A toy car of 330 g stands on driven wheels and rear wheels. Two small rollers at the front of its base catch it when it rocks forward.

- The roller's axis is level, 4.7 mm above the floor and 35 mm ahead of the line about which the toy rocks.
- It hangs between two fork cheeks 4.4 mm apart, whose ends reach 3.1 mm below the axis. The nearest wall is 4.5 mm behind the axis.
- A steel pin with a knurled 2.5 mm tip comes in from one side. It turns in the fork, and the roller must be fast on it.
- In normal driving the roller stays at least 1 mm off the floor. It must touch before the toy has tipped by 2.5°.
- It may briefly carry the toy's whole weight, 3.2 N.
- Smooth indoor floors; 400,000 a year.

The floor gap sets the diameter. At 7 mm the roller clears the floor by 4.7 - 3.5 = 1.2 mm, and touches after 1.2 / 35 rad, or 2°. It also stands 0.4 mm proud of the fork's ends, so it meets the floor first.

I injection mould it in acetal, which slides well against the fork cheeks and grips a knurled pin. It is 4 mm wide, which leaves 0.4 mm between the cheeks. The 2.47 mm bore is a press fit on the 2.5 mm tip, with a lead-in at the side where the pin enters.

The tread is highest in the middle and 0.2 mm lower in radius toward each side. That lets the mould part on the crown and release both halves. Corners of 0.6 mm help it ride over small edges.

CAD program (CadQuery, mm):

```python
"""Caster, drawn round its own middle. Z is its axis, which lies level in the toy; the pin enters from +Z."""

import cadquery as cq

PIN_TIGHT = 2.47
LEAD_IN, LEAD_IN_DEEP = 0.2, 0.5  # at the mouth of a bore
CASTER_D = 7


def make_caster():
    profile = [
        (PIN_TIGHT / 2, -2),
        (CASTER_D / 2 - 0.2, -2),
        (CASTER_D / 2, 0),
        (CASTER_D / 2 - 0.2, 2),
        (PIN_TIGHT / 2 + LEAD_IN, 2),
        (PIN_TIGHT / 2, 2 - LEAD_IN_DEEP),
    ]
    return (
        cq.Workplane("XZ")
        .polyline(profile)
        .close()
        .revolve(360, (0, 0), (0, 1))
        .faces("|Z")
        .edges(cq.selectors.RadiusNthSelector(-1))
        .fillet(0.6)
    )


result = make_caster()
```
